Under the low end of a drone's catapult we need a plate that stands on the ground and is pegged to it.

Two upright lugs are welded on top and carry the rail's pivot pin, 72 mm above the ground. From the plate's centre, with x along the rail, they reach x ±105 and stand at y ±47 to ±56.5. A gusset behind each runs out to y ±130 at x 0. The ground pegs are 16 mm in diameter and are driven with a hammer, so they need free space beside the lugs.

Each launch kicks the rail back with 3 kN for a third of a second; assume that this foot takes all of it. About 560 N of weight rests on it too. The ground may be soft, wet or stony. The crew carries the foot by hand. One for each launcher, 24 a year.

The kick goes into the pegs, so their holes come first. Four 18 mm holes lie on a 250 mm circle at 45°, between lugs and gussets. The nearest lug is 23 mm from a hole's edge, which leaves room for the hammer. Each peg takes 3,000 / 4 = 750 N, and 750 / (16 × 6.35) = 7 MPa on the plate is harmless.

The outline is an octagon, 296 mm across its flats. It holds lugs, gussets and pegs with a margin for the welds. Its area of 0.072 m² puts 560 N on the ground at 8 kPa, so at rest it won't sink into soft soil.

The kick also tips the plate back, with 3,000 × 0.072 = 216 N m. About the rear edge the weight holds only 560 × 0.148 = 83 N m. The front pegs, 0.236 m ahead of that edge, must hold the other 133 N m: 133 / 0.236 = 560 N, or 280 N each. The plate can slide up plain pegs, so they need heads 30 mm across, driven down onto it. Soft soil gives way under the rear edge and shortens these levers, so each front peg should hold 500 N. Pull one that hard in the softest ground before the first launch.

Aluminium 6061, 6.35 mm thick, welds to the lugs, stands wet ground and keeps the foot light to carry. The lugs and gussets stiffen it where the load enters. Laser cutting gives outline and holes together. Corners have a 12 mm radius so that they don't catch.

CAD program (CadQuery, mm):

```python
"""Foot plate."""

import cadquery as cq

FOOT_R = 160
FOOT_T = 6.35

result = (
    cq.Workplane("XY")
    .workplane(offset=-FOOT_T / 2)
    .polygon(8, 2 * FOOT_R)
    .extrude(FOOT_T)
    .rotate((0, 0, 0), (0, 0, 1), 22.5)
    .edges("|Z")
    .fillet(12)
    .faces(">Z")
    .workplane(origin=(0, 0, 0))
    .polarArray((2 * FOOT_R - 70) / 2, 45, 360, 4)
    .hole(18)  # for ground pegs
)
```
